The wiring harness inside a robot arm is tied down where it enters or leaves a moving joint. One common part should serve four of these places.

At each place there is a flat metal pad with two M3 threads, 7 mm apart. The harness runs parallel to the pad, at one place square to it, and has to be held 30 mm above it, and at one place some of the wires are tied a second time, 10 mm above it. Ties are up to 4 mm wide and 1.3 mm thick. They must not slide along the part.

The harness twists and tugs with every move; allow 10 N at the upper tie. Its insulation is thin and must not be cut. The free room is 15 mm wide and 40 mm high. That makes 6,000 a year, indoors and dry.

An angle folded once from sheet gives a foot for the screws and a tongue for the ties, at little cost for 6,000 a year. I use 1.5 mm DC01, which folds without cracking at a 1.5 mm inside radius.

The bracket is 12 mm wide, with a 20 mm foot and a 36 mm tongue. The foot's two 3.4 mm holes are 8.5 and 15.5 mm from the tongue's back.

Where the harness runs parallel to the pad, each tie passes through a pair of slots, 5 by 2 mm, and round the 4.4 mm bridge between them, so it cannot slide. One bridge is centred 30 mm above the pad, the other 10 mm.

Where the harness runs square to the pad, a tie through the slots cannot go round it; the tie has to go round the whole tongue. On straight edges it could slide, and come off the tongue's end only 4 mm further up. So each long edge of the tongue has a notch 4.4 mm high and 1.5 mm deep, centred 30 mm above the pad, in which the tie lies.

The lower slots leave 7 mm of the width and are the weakest place: 10 N × 24 mm on 7 by 1.5 mm gives about 90 MPa, which the steel bears. Tumbling rounds the laser-cut edges before zinc plating, so that they do not cut the wires.

CAD program (build123d, mm):

```python
"""Harness bracket."""

from build123d import *

CENTRE = (0, 0)
CLEAR = {2.5: 2.9, 3: 3.4, 4: 4.5, 5: 5.5, 6: 6.6, 10: 11}
BRACKET, BRACKET_HOLES = (12, 20, 36, 1.5), (8.5, 15.5)  # harness brackets: width, foot, tongue, sheet
TIE_SLOT, TIE_BRIDGE, LOW_BRIDGE = (5, 2), 30, 10  # width and height of a slot; from a bracket's foot to the two bridges between its slots
TIE_SLOTS = [bridge + side * 3.2 for bridge in (LOW_BRIDGE, TIE_BRIDGE) for side in (-1, 1)]
TIE_NOTCH = (1.5, 4.4)  # depth and height of a notch in each long edge, for a tie that goes round the whole tongue


def point(axis, spot, level):
    u, v = spot
    return Vector({"X": (level, u, v), "Y": (u, level, v), "Z": (u, v, level)}[axis])


def outline(points, radii):
    """A flat face through the points, each corner rounded by its radius."""
    face = Face(Wire.make_polygon(points))
    for corner, radius in zip(points, radii):
        if radius:
            face = face.fillet_2d(radius, [face.vertices().sort_by_distance(corner)[0]])
    return face


def prism(axis, spots, start, end):
    """Spots are (u, v) or (u, v, corner radius)."""
    face = outline([point(axis, s[:2], start) for s in spots], [sum(s[2:]) for s in spots])
    return Solid.extrude(face, point(axis, CENTRE, end - start))


width, foot, tongue, t = BRACKET
with BuildPart() as bracket:
    add(prism("Y", [(foot, 0), (0, 0, 2 * t), (0, tongue), (t, tongue), (t, t, t), (foot, t)], -width / 2, width / 2))
    with Locations(*[(x, 0, t) for x in BRACKET_HOLES]):
        Hole(CLEAR[3] / 2)
    with Locations(*[(0, 0, z) for z in TIE_SLOTS]):
        Box(3 * t, *TIE_SLOT, mode=Mode.SUBTRACT)
    with Locations(*[(0, side * width / 2, TIE_BRIDGE) for side in (-1, 1)]):
        Box(3 * t, 2 * TIE_NOTCH[0], TIE_NOTCH[1], mode=Mode.SUBTRACT)

result = bracket.part
```
